- Keeps twelve bonded magnets on a motor's rotor should the bond fail, and holds in chips.
- Magnets: 77 g in all, 23.1 mm outside diameter, 75 mm long, mean radius about 10.3 mm.
- A metal ring at each end of the magnets, 23.25 mm across and 3 mm wide, can centre the part.
- Stator bore: 25 mm. The magnetic field must cross this part with little loss.
- 6000 rpm, up to about 120 °C.
- It is bonded on after the magnets; 3,000 a year.

Without the bond, the magnets pull outward with 0.077 x 0.0103 x 628² = 313 N in all. Spread round a tube that is 313 / 2π = 50 N of hoop force, and a 0.25 mm wall over 75 mm carries it at 2.7 MPa. Strength is no issue, so I take the thinnest tube that handles well.

Type 304 stainless is practically non-magnetic, so the field passes through instead of closing within the sleeve. The tube is a standard 15/16 inch, 23.81 mm, drawn and cut to length, which avoids turning a wall this thin. It leaves 0.59 mm to the stator.

The inside is 23.31 mm: 0.06 mm of play on the end rings, which centre it, and about 0.1 mm all round the magnets for adhesive. At 80 mm long it covers 2.5 mm of each ring and stays 0.5 mm short of their outer faces.

The part in build123d (millimetres):

```python
"""Magnet sleeve."""

from build123d import *

LEAD_IN = 0.5
STACK_Z, LAMINATIONS, LAMINATION_T = 15.5, 150, 0.5
STACK_L = LAMINATIONS * LAMINATION_T
STACK_END = STACK_Z + STACK_L
SLEEVE_D = 23.812
SLEEVE_WALL = 0.25
RING_T = 3
ROTOR_Z, ROTOR_END = STACK_Z - RING_T, STACK_END + RING_T
SLEEVE_L = ROTOR_END - ROTOR_Z - 2 * LEAD_IN
UP = (Align.CENTER, Align.CENTER, Align.MIN)

with BuildPart() as sleeve:
    Cylinder(SLEEVE_D / 2, SLEEVE_L, align=UP)
    Hole(SLEEVE_D / 2 - SLEEVE_WALL)

result = sleeve.part
```
